- A bridge stands on four posts at the edge of a bench. Each post is held from below by an M8 screw, and this part ties that screw to the steel frame.
- Datum: the post's axis, at the underside of the table board. Nothing may stand above that plane.
- The frame's outer face lies 16 mm inboard. It is 50.8 mm square tube with 3 mm corners, its top level with the datum plane.
- At the front posts the tube runs past on both sides. At the rear posts it begins only 5 mm ahead of the axis.
- A steel sleeve, 14.3 mm across, presses from above; a 24 mm washer from below.
- Load: 250 N down.
- 800 a year, one shape for all four places.

A flat plate is enough: 34 × 60 mm, laser cut from 3.42 mm mild steel and welded by its long edge to the tube. The 9 mm hole is centred on the length, so the same lug fits left, right, front and rear.

The rear place decides the size. There only 22 mm of the edge meets flat tube, and the load hangs beyond its end. 250 N × 16 mm over 43 mm³ gives 93 MPa in bending. The offset along the edge, 19 mm, adds about 62 MPa of shear in twist. Together that is some 140 MPa against a yield of 235 MPa.

The screw's preload passes straight from sleeve to washer and doesn't bend the plate. The width leaves 4 mm between washer and frame. The two outer corners are rounded to 8 mm, because they stick out of the frame. The lug is powder coated with it.

The model, in CadQuery:

```python
"""Post lug. Its underside lies on z = 0, so the underside of the table board is at z = 3.42; the post's axis is the z axis, and x points away from the frame."""

import cadquery as cq

CLEAR = {2.5: 2.9, 3: 3.4, 4: 4.5, 5: 5.5, 6: 6.6, 8: 9, 12: 13}
FRAME_W = 718
PROFILE = 40
BRIDGE_W = 790
POST_X = (BRIDGE_W - PROFILE) / 2
POST_LUG_W, POST_LUG_L, POST_LUG_T = 34, 60, 3.42  # welded to the side frames, so that the posts are bolted to steel


frame = FRAME_W / 2 - POST_X
lug = (
    cq.Workplane("XY", origin=(frame, 0, 0))
    .box(POST_LUG_W, POST_LUG_L, POST_LUG_T, centered=(False, True, False))
    .edges("|Z and >X")
    .fillet(8)
    .faces(">Z")
    .workplane(origin=(0, 0, 0))
    .hole(CLEAR[8])
)

result = lug
```
